Under the flap of a toy robot's lid sits a face, which also closes the lid above a stack of coins. Datum: centre of the lid's lower rim, z up, face toward +y, mm.
- Goes in from below, past a catch bead at radius 14.6.
- Lid's screw boss: 4.4 diameter, end at (0, −3.4, 13.8), for an ST2.2 countersunk screw that stays hidden.
- A rib in the lid, 5.5 wide, inner face at y −12.7, can clock it.
- Flap above: roof at z 19.1, inside radius 15.
- Lid's cheeks: from x ±12.4 outward, above z 10.8.
- Top coin: 22.6 or 23.5 diameter, axis y 0.7, upper face z 7.8. With the lid shut it may slide forward no more than 1 mm.
- Coin store's rim reaches z 8.8. A sprung tongue in a 10 wide gap at its front reaches z 4.6.
- Lid swings about a hinge at y −14, z −2.1.
- Must match gold-coloured metal; hardly loaded.
- 100,000 a year.

Nothing pulls on the face, so it can be light: ABS of a grade that takes plating, moulded with a slide for the features.

A 1 mm collar at z 9.2 closes the lid, 0.4 above the coin store. Its radius is 14.5, the most that passes the catch bead on the way in. A notch at the back straddles the lid's rib and sets the face straight.

The face is a half drum with 1.2 walls, hollow from below, its top 0.3 under the flap's roof. Eyes, nose and mouth stand 0.5 to 0.6 proud. Behind it a hollow tower reaches up to the end of the lid's boss, so the screw goes in from below and its head is buried. Two ribs tie the tower to the face.

Under the front of the collar hangs a 7 wide rib. It stands 12.3 from the coins' axis, so a centred 23.5 coin can slide 0.55 at most, and a 22.6 coin 1.0. At 12.6 the rib would still hold the larger coin, but the smaller one could slide 1.3, which is 0.3 too far. As the lid swings shut, the inner edge of the rib's foot passes the coin's top 12.37 from the axis. The slope above it so guides in a 23.5 coin that is up to 0.62 out, or a 22.6 coin up to 1.07 out. One further out meets the foot's flat end and keeps the lid open until it is pushed home by hand.

The model, in CadQuery:

```python
"""Head."""

from math import radians, tan
import cadquery as cq

R = 16  # body, lid, visor and feet
PLAY, GAP = 0.1, 0.2  # a side in forks and channels, and where one piece swings past another
WALL, SKIN = 1.2, 1  # of mouldings, and of flat plates
DRAFT = 1  # degrees
SLOPE = tan(radians(DRAFT))
SCREW_D = 2.2
HEAD_D = 3.8
HEAD_H = 1.1
BOSS_D = 4.4
SEAT_T = 1.9
TAB_W = 5.5
KNUCKLE_Y = -12.7
TAB_ROOM = TAB_W / 2 + PLAY + GAP  # what the head leaves free on each side
LID_H = 21
GROUND_DEPTH = 0.9
BOSS_Y, BOSS_Z = -3.4, 13.8  # for the head's screw
BEAD_R = 14.6
VISOR_DROP, SPLIT_R = 3, 4.6
VISOR_Z = LID_H - VISOR_DROP
GROUND = VISOR_DROP - GROUND_DEPTH
ROOF = GROUND - SKIN
FACE_R, FACE_Y, FACE_BACK_Y, BROW_Z, FACE_RELIEF = 11.7, 1.3, 2, 16.3, 0.5
COLLAR_R, COLLAR_Z, HEAD_RIB_X = BEAD_R - PLAY, 9.2, 2.2
GUARD_W, GUARD_R, GUARD_Z, GUARD_RAMP, GUARD_LAND = 7, 12.3, 5.4, 1.3, 0.5  # a rib under the collar keeps the top coin home
EYE_X, EYE_Z, EYE_W, EYE_H, EYE_FRAME = 4.9, 14.2, 6.4, 3, 0.7
NOSE_Z, NOSE_W, NOSE_H, NOSE_ANGLE = 12.2, 3, 2.5, 72
MOUTH_Z, MOUTH_W, MOUTH_H = 11.3, 7, 0.7
CUP_Y = 0.7
FAR = 50  # past every piece


def block(xs, ys, zs):
    """A box between three pairs of planes."""
    size = [abs(b - a) for a, b in (xs, ys, zs)]
    return cq.Workplane("XY").box(*size).translate((sum(xs) / 2, sum(ys) / 2, sum(zs) / 2))


def cone(z0, z1, r0, r1, y=0):
    """A drafted upright round."""
    return cq.Workplane(obj=cq.Solid.makeCone(r0, r1, z1 - z0, pnt=cq.Vector(0, y, z0)))


def prism(plane, corners, half=FAR):
    """An outline, drawn out to both sides of its plane."""
    return cq.Workplane(plane).polyline(corners).close().extrude(half, both=True)


def flats(z0, z1, x0, x1):
    """What lies between two drafted flats at plus and minus x."""
    return prism("XZ", [(-x0, z0), (x0, z0), (x1, z1), (-x1, z1)])


def screw_seat(y, z, depth=SEAT_T):
    """Countersink and clearance hole, seen from below, for an ISO 7050 head that lies flush at z."""
    mouth, hole, sunk = HEAD_D / 2 + PLAY, SCREW_D / 2 + PLAY, HEAD_H - PLAY
    return (
        cq.Workplane("XZ", origin=(0, y, z))
        .polyline([(0, 0), (0, depth), (hole, depth), (hole, sunk), (mouth, sunk + hole - mouth), (mouth, 0)])
        .close()
        .revolve(360, (0, 0), (0, 1))
    )


def skull(wall):
    """The head's half drum with its sloping forehead, or, with a wall, the hollow in it."""
    top, bottom = VISOR_Z + ROOF - 3 * PLAY - wall, COLLAR_Z
    lean = (top - bottom) * SLOPE
    profile = prism("YZ", [(FACE_BACK_Y + wall, bottom), (R, bottom), (FACE_Y + FACE_R, BROW_Z - wall), (SPLIT_R, top),
                           (FACE_BACK_Y + wall + lean, top)])
    return cone(bottom, top, FACE_R - wall, FACE_R - wall - lean, y=FACE_Y).intersect(profile)


def eyes(width, height, radius):
    """A pair of rounded bars through the face."""
    return (
        cq.Workplane("XZ")
        .pushPoints([(EYE_X, EYE_Z), (-EYE_X, EYE_Z)])
        .rect(width, height)
        .extrude(-R)
        .edges("|Y")
        .fillet(radius)
    )


def make_head():
    """The face under the visor, on a collar that closes the lid above the coins."""
    nose_top = NOSE_W / 2 - NOSE_H / tan(radians(NOSE_ANGLE))
    nose = (
        cq.Workplane("XZ", origin=(0, 0, NOSE_Z))
        .polyline([(-NOSE_W / 2, 0), (NOSE_W / 2, 0), (nose_top, NOSE_H), (-nose_top, NOSE_H)])
        .close()
        .extrude(-R)
    )
    mouth = cq.Workplane("XZ", origin=(0, 0, MOUTH_Z)).slot2D(MOUTH_W, MOUTH_H).extrude(-R)
    relief = (
        cq.Workplane("XY", origin=(0, FACE_Y, 0))
        .circle(FACE_R + FACE_RELIEF)
        .circle(FACE_R - WALL / 2)
        .extrude(FAR)
    )
    features = (
        eyes(EYE_W, EYE_H, EYE_H / 3)
        .cut(eyes(EYE_W - 2 * EYE_FRAME, EYE_H - 2 * EYE_FRAME, EYE_FRAME))
        .union(nose)
        .union(mouth)
        .intersect(relief)
    )

    # its ramp guides in a coin that is slightly out as the lid shuts
    outer, lean = COLLAR_R - PLAY - CUP_Y, (COLLAR_Z - GUARD_Z) * SLOPE
    guard = (
        cq.Workplane("XZ", origin=(0, CUP_Y, 0))
        .polyline([(GUARD_R - lean, COLLAR_Z), (GUARD_R, GUARD_Z + GUARD_RAMP), (outer - lean - GUARD_LAND, GUARD_Z),
                   (outer - lean, GUARD_Z), (outer, COLLAR_Z)])
        .close()
        .revolve(180, (0, 0), (0, 1))
        .intersect(flats(GUARD_Z, COLLAR_Z, GUARD_W / 2 - lean, GUARD_W / 2))
    )

    seat_z = BOSS_Z - SEAT_T
    # the collar's notch is clocked by the lid's rib
    head = (
        cq.Workplane("XY", origin=(0, 0, COLLAR_Z))
        .circle(COLLAR_R)
        .extrude(SKIN)
        .cut(block((-TAB_ROOM, TAB_ROOM), (-R, KNUCKLE_Y + PLAY + GAP), (0, LID_H)))
        .union(skull(0))
        .cut(skull(WALL))
        .union(features)
        .union(guard)
    )

    # a hollow tower carries the screw up to the lid's boss, and two ribs tie it to the face
    lean = (BOSS_Z - COLLAR_Z) * SLOPE
    rib_end = FACE_BACK_Y + WALL / 2
    for s in (1, -1):
        rib = (
            cq.Workplane("XY", origin=(s * HEAD_RIB_X, (BOSS_Y + rib_end) / 2, COLLAR_Z))
            .rect(SKIN + 2 * lean, rib_end - BOSS_Y)
            .extrude(BOSS_Z - COLLAR_Z, taper=DRAFT)
        )
        head = head.union(rib)
    return (
        head.union(cone(COLLAR_Z, BOSS_Z, BOSS_D / 2 + WALL + PLAY, BOSS_D / 2 + WALL, y=BOSS_Y))
        .cut(cone(COLLAR_Z, seat_z, BOSS_D / 2 + PLAY, BOSS_D / 2, y=BOSS_Y))
        .cut(screw_seat(BOSS_Y, seat_z))
    )


result = make_head()
```
